- Job: close the right-hand end of the rounded nose along the top front edge of a sheet-steel instrument console.
- Datum: the nose's axis, where its tube ends; x to the right, y to the rear.
- The nose is the front half of a stainless tube, 48.3 outside with a 3.7 wall, ending at x = 0.
- The console's side lies at x = 24.15. Its roof, 1.2 mm sheet, rolls down to that side on an outside radius of 24.15 about a line that runs to the rear from the datum, and starts at y = 0. Below the datum, the console's flat front wall stands at y = 0.
- All outer surfaces must run on without a step. The part is joined to tube and sheet for good, then polished with them.
- It carries no load beyond knocks. Solvent wipes reach it.
- 120 a year.

The neighbours call for a quarter of a ball with a radius of 24.15: its left face meets the half tube, its rear face the rolled roof and, below that, the front wall. What remains open is how to make it and how heavy it is.

A pressed cap would need a die, which 120 a year don't repay. I turn a half ball from 304 bar and mill it down to a quarter. The same steel as its neighbours welds and polishes to one surface.

Solid, it would weigh 116 g and draw much heat from the weld beside 1.2 mm sheet. A half-round pocket, 16 in radius and 13 deep, open to the rear and to the tube, brings it to 75 g. The thinnest wall is at the pocket's corner: 24.15 − √(16² + 13²) = 3.5 mm, close to the tube's 3.7. Its plain round wall needs a single cutter and no second ball shape.

The model, in CadQuery:

```python
"""Nose dome."""

import cadquery as cq

NOSE_D = 48.3
NOSE_R = NOSE_D / 2
DOME_BORE, DOME_BORE_DEEP = 32, 13

dome = (
    cq.Workplane("XZ")
    .moveTo(0, -NOSE_R)
    .threePointArc((NOSE_R, 0), (0, NOSE_R))
    .close()
    .revolve(90, (0, 0, 0), (0, -1, 0))
)

bore = cq.Workplane("XZ").circle(DOME_BORE / 2).extrude(DOME_BORE_DEEP)
dome = dome.cut(bore)  # thins the edges for welding

result = dome
```
